The mains inlet of our machine sits in a polypropylene back wall 12.7 mm thick, but it is made to snap into a thin panel. Design the piece that carries it on the wall's outer face.

All sizes are from the inlet's centre, which is also the centre of the wall's opening. That opening is 46 wide and 50 high. The inlet is an IEC 60320 C20, rated 250 V and 20 A. Its body is 32.4 wide and 24.6 high, with corners of radius 1, and its barbs, one on each upright side, catch 2.05 behind its bezel. A rubber boot, 35.4 x 27.6, covers the terminals inside the wall.

No earth lead comes to this piece. Allow 100 N for pulling out the plug. It works at room temperature, indoors. 150 a year.

Because no earth lead reaches it, the carrier must not conduct. I rout it from 2 mm G10, a glass-epoxy laminate that is stiff at this thickness. With 2.05 mm between bezel and barbs, the inlet snaps in with almost no play. But ordinary 2 mm sheet can be 0.1 or 0.2 mm too thick, and above 2.05 mm the barbs don't catch. So the sheet must be measured before it is routed, and none over 2.0 mm used; a slightly thinner one only adds a little play.

The cut-out is 32.6 x 24.8, which leaves 0.1 mm round the body. Its corners have a radius of 1.1 to pass the body's.

Outside, the plate measures 80 x 70 and so overlaps the wall's opening by 17 mm at the sides and 10 above and below. Four 4.8 mm holes for 4.2 mm thread-forming screws stand 64 x 54 apart. That puts them 9 mm to the side of the opening, in solid wall, and 8 mm from the plate's edges.

When the plug is pulled, each barb takes 50 N, 15.7 mm from the screws' line. Even if only a strip as high as the cut-out carried this, it would bend with 50 x 15.7 / (24.8 x 2² / 6) = 47 MPa. G10 breaks above 300.

The part in CadQuery (millimetres):

```python
"""Inlet plate."""

import cadquery as cq

SIDES = (-1, 1)
TAPPER_CLEAR = 4.8


def corners_of(x, y, about=(0, 0)):
    return [(about[0] + i * x, about[1] + j * y) for i in SIDES for j in SIDES]


INLET_SCREWS = corners_of(32, 27)
INLET_BODY = (32.4, 24.6, 24)
REAR_T = 2

opening = (
    cq.Workplane("XY")
    .rect(INLET_BODY[0] + 0.2, INLET_BODY[1] + 0.2)
    .extrude(REAR_T)
    .edges("|Z")
    .fillet(1.1)
)  # IEC 60320 C20

result = (
    cq.Workplane("XY")
    .rect(80, 70)
    .extrude(REAR_T)
    .edges("|Z")
    .fillet(5)
    .cut(opening)
    .faces(">Z")
    .workplane(origin=(0, 0, REAR_T))
    .pushPoints(INLET_SCREWS)
    .hole(TAPPER_CLEAR)
)
```
